Closing the electronics end of a servo motor, this part must also cool six power transistors, each passing 18 A half the time through 4 milliohm, in air of up to 40 °C. Rearward from the joint, seen from behind, it meets an 80 mm square rim with hollowed corners and a 1.8 mm wall, a 0.5 mm gasket to be squeezed by a fifth, M4 screws at (±21, ±35.5) and 2 mm dowels at (37.5, -13) and (-1, 37.5); the transistors' tops lie at 0.6 mm under a 28 x 18 mm pad centred at (0, -14.75), 1.5 mm thick and to be squeezed by 0.45 mm, and two 2 mm light guides come out at (30, 12) and (30, 16.8). It may reach 14.7 mm rearward, must not go on half a turn wrong, and is needed 6,000 times a year.

Heat and volume point to the same answer: a die casting in A380 with its fins cast in.

The pad must end at 0.6 + 1.5 - 0.45 = 1.65 mm, so a plateau over the transistors is milled to that height. Lands round the four screws stand metal to metal, and the gasket face lies 0.4 mm back from them. The squeeze of pad and gasket then does not depend on how hard the screws are tightened. One set-up mills all three faces.

The fins are 7 mm high at 4.8 mm pitch over a 2.6 mm plate, and their grooves have 2° of draft a side for the die. Ten grooves run right across, and six shorter ones stop before the hollow corners and the screw notches.

The screw pattern is symmetrical, so it would accept a cover turned by 180°. An extra boss at (-37.5, 13) then lands on the first dowel and stops it.

The part in CadQuery (millimetres):

```python
"""Rear cover."""

import math
import cadquery as cq

FRAME = 80
LENGTH = 180
LOBE = 25  # half the width of a flat side
SCALLOP_R = 10  # the hollow corners, which take the heads of the M6 mounting bolts
EDGE_R = 1.5
COVER_AT = 165.3
STOCK = 0.5  # on cast faces that are machined
SIDE_DRAFT = 0.5  # outside of the three rear castings
CORE_DRAFT = 2
CAST_R, FLOOR_R = 1.2, 0.6  # inside corners of castings, upright and at floors
M4_CLEAR = 4.5
DRILL_POINT = 140
DOWEL_D = 2
DOWEL_HOLE = 4.5
DOWEL_PLAY = 0.03  # in the part that is put on
BOARD_T = 1.6
HEAD_ROOM = 4.5  # round the pan heads in the corner notches
COVER_SCREW = (21, 35.5)
BOSS_R = 4.1
DOWEL_BOSS_R = 2.5
REAR_DOWELS = [(37.5, -13), (-1, 37.5)]
COVER_STOP = tuple(-v for v in REAR_DOWELS[0])  # a cover turned half round stands on the first dowel with this boss
DRIVE_WALL = 1.8
CONTROL_AT = 147
STANDOFF_L = 15
CONTROL_BACK = CONTROL_AT + BOARD_T
POWER_AT = CONTROL_BACK + STANDOFF_L
MOSFET = (5, 6, 0.7)  # with a bare metal top, 0.9 K/W from the chip
GASKET_GAP = 0.4
COVER_LAND = 3.2  # round each screw the cover stands on metal
COVER_L = LENGTH - COVER_AT
FIN_PITCH, FIN_GAP, FIN_H, GROOVES = 4.8, 2.8, 7, 10
BLIND_GROOVES = (52, 27, 27)  # lengths of the three beyond them, above and below
COVER_PLATE_T = 2.6
COVER_SEAT_AT = 175.3
PAD, PAD_Y, PAD_T, PAD_SQUEEZE = (28, 18), -14.75, 1.5, 0.45  # 5 W/mK, squeezed by three tenths: 8 K/W from each chip to the cover
PAD_SEAT_AT = POWER_AT + BOARD_T + MOSFET[2] + PAD_T - PAD_SQUEEZE
LAMPS, LIGHT_GUIDE_D = [(30, 2.5 * FIN_PITCH), (30, 3.5 * FIN_PITCH)], 2


def corners(point):
    return [(sx * point[0], sy * point[1]) for sx, sy in ((1, 1), (-1, 1), (-1, -1), (1, -1))]


def within(x, y):
    """Selects what lies inside a rectangle about the middle, given by its corner."""
    return cq.selectors.BoxSelector((-x, -y, -1), (x, y, 1))


def round_kinks(sketch, radius):
    """The outline of a sketch, rounded wherever it has a corner."""
    face = sketch.faces().val()
    ends = [(edge.positionAt(t), edge.tangentAt(t)) for edge in face.Edges() for t in (0, 1)]

    def is_kink(vertex):
        ways = [way for place, way in ends if (place - vertex.Center()).Length < 1e-4]
        return ways[0].cross(ways[1]).Length > 0.02

    return face.fillet2D(radius, [v for v in face.Vertices() if is_kink(v)]).outerWire()


def frame(inset):
    """The body's section: a square with four scalloped corners."""
    side, lobe = FRAME / 2 - inset, LOBE - inset
    notch = 2 * (side - lobe)
    return (
        cq.Sketch()
        .rect(2 * side, 2 * side)
        .push(corners((side, side)))
        .rect(notch, notch, mode="s")
        .reset()
        .vertices(within(lobe + 1, lobe + 1))
        .fillet(SCALLOP_R + inset)
        .reset()
    )


def cover_outside(inset):
    return round_kinks(frame(inset), EDGE_R - inset)


def drive_room(shrink):
    """The inside of the cover, past the bosses of screws and dowels."""
    size, room = FRAME / 4, BOSS_R + shrink
    x, y = COVER_SCREW[0] - room, COVER_SCREW[1] - room
    bosses = [
        cq.Location((bx, by, 0), (0, 0, 1), math.degrees(math.atan2(by, bx)))
        for bx, by in [*REAR_DOWELS, COVER_STOP]
    ]
    sketch = (
        frame(DRIVE_WALL + shrink)
        .push(corners((x + size / 2, y + size / 2)))
        .rect(size, size, mode="s")
        .reset()
        .vertices(within(x + 1, y + 1))
        .fillet(room)
        .reset()
        .push(bosses)
        .circle(DOWEL_BOSS_R + shrink, mode="s")
        .reset()
    )
    return round_kinks(sketch, CAST_R - shrink)


def drafted(section, height, angle):
    """A casting's section, which narrows from the unmachined face on, drawn from z = 0 up."""
    slope = math.tan(math.radians(angle))
    wires = [section((z + STOCK) * slope).moved(cq.Location((0, 0, z))) for z in (0, height)]
    return cq.Workplane(obj=cq.Solid.makeLoft(wires, True))


def rounded(width, height, radius):
    return cq.Sketch().rect(width, height).vertices().fillet(radius).reset()


def placed(tool, points):
    return cq.Workplane("XY").pushPoints(points).eachpoint(lambda loc: tool.val().moved(loc))


def corner_cuts(room, z, height, draft=0):
    """The four open corners that leave room round the heads of mirrored screws."""
    size = FRAME / 4
    cut = (
        cq.Workplane("XY", origin=(0, 0, z))
        .placeSketch(rounded(size, size, room))
        .extrude(height, taper=draft)
    )
    return placed(cut, corners([v - room + size / 2 for v in COVER_SCREW]))


def bore(points, z):
    """A round hole from z up, from its (radius, height) profile."""
    return (
        cq.Workplane("XZ", origin=(0, 0, z))
        .polyline(points)
        .close()
        .revolve(360, (0, 0), (0, 1))
    )


COVER_INSIDE = COVER_L - FIN_H - COVER_PLATE_T
COVER_SEAT = COVER_SEAT_AT - COVER_AT
PAD_SEAT = PAD_SEAT_AT - COVER_AT
PLATEAU = (PAD[0] + 2, PAD[1] + 2)


def fin_groove(length):
    return (
        cq.Workplane("XY", origin=(0, 0, COVER_L))
        .placeSketch(rounded(length, FIN_GAP, FIN_GAP / 2 - 0.1))
        .extrude(-FIN_H, taper=CORE_DRAFT)
        .faces("<Z")
        .edges()
        .fillet(0.8)
    )


cover = drafted(cover_outside, COVER_L, SIDE_DRAFT)

rows = [(0, (k - (GROOVES - 1) / 2) * FIN_PITCH) for k in range(GROOVES)]
cover = cover.cut(placed(fin_groove(FRAME + 2 * FIN_GAP), rows))
for k, length in enumerate(BLIND_GROOVES):
    y = (GROOVES + 1 + 2 * k) * FIN_PITCH / 2
    cover = cover.cut(placed(fin_groove(length), [(0, -y), (0, y)]))
cover = cover.cut(corner_cuts(HEAD_ROOM - 0.2, COVER_SEAT, COVER_L - COVER_SEAT, -CORE_DRAFT))

# plateau over the transistors
plateau = (
    cq.Workplane("XY", origin=(0, PAD_Y, COVER_INSIDE))
    .placeSketch(rounded(*PLATEAU, 2))
    .extrude(PAD_SEAT - COVER_INSIDE, taper=10)
)
inside = (
    drafted(drive_room, COVER_INSIDE, CORE_DRAFT)
    .cut(plateau)
    .faces(">Z")
    .edges()
    .fillet(FLOOR_R)
)
cover = cover.cut(inside)

screw_hole = cq.Workplane(
    obj=cq.Solid.makeCone(
        M4_CLEAR / 2 + 0.3, M4_CLEAR / 2 - 0.05, COVER_SEAT + STOCK, cq.Vector(0, 0, -STOCK)
    )
)
cover = cover.cut(placed(screw_hole, corners(COVER_SCREW)))

# the gasket's face lies back from the four lands
gasket = (
    cq.Workplane("XY")
    .box(FRAME + 2, FRAME + 2, GASKET_GAP, centered=(True, True, False))
    .cut(corner_cuts(COVER_LAND, 0, GASKET_GAP))
)
cover = cover.cut(gasket)

dowel_r = (DOWEL_D + DOWEL_PLAY) / 2
drill_point = dowel_r / math.tan(math.radians(DRILL_POINT / 2))
dowel_hole = bore(
    [
        (0, 0),
        (dowel_r + 0.2, 0),
        (dowel_r, 0.2),
        (dowel_r, DOWEL_HOLE),
        (0, DOWEL_HOLE + drill_point),
    ],
    GASKET_GAP,
)
cover = cover.cut(placed(dowel_hole, REAR_DOWELS))

guide_r = LIGHT_GUIDE_D / 2
guide_hole = bore(
    [
        (0, 0),
        (guide_r + 0.2, 0),
        (guide_r, 0.2),
        (guide_r, COVER_PLATE_T + 1),
        (0, COVER_PLATE_T + 1),
    ],
    COVER_INSIDE,
)
cover = cover.cut(placed(guide_hole, LAMPS))

result = cover
```
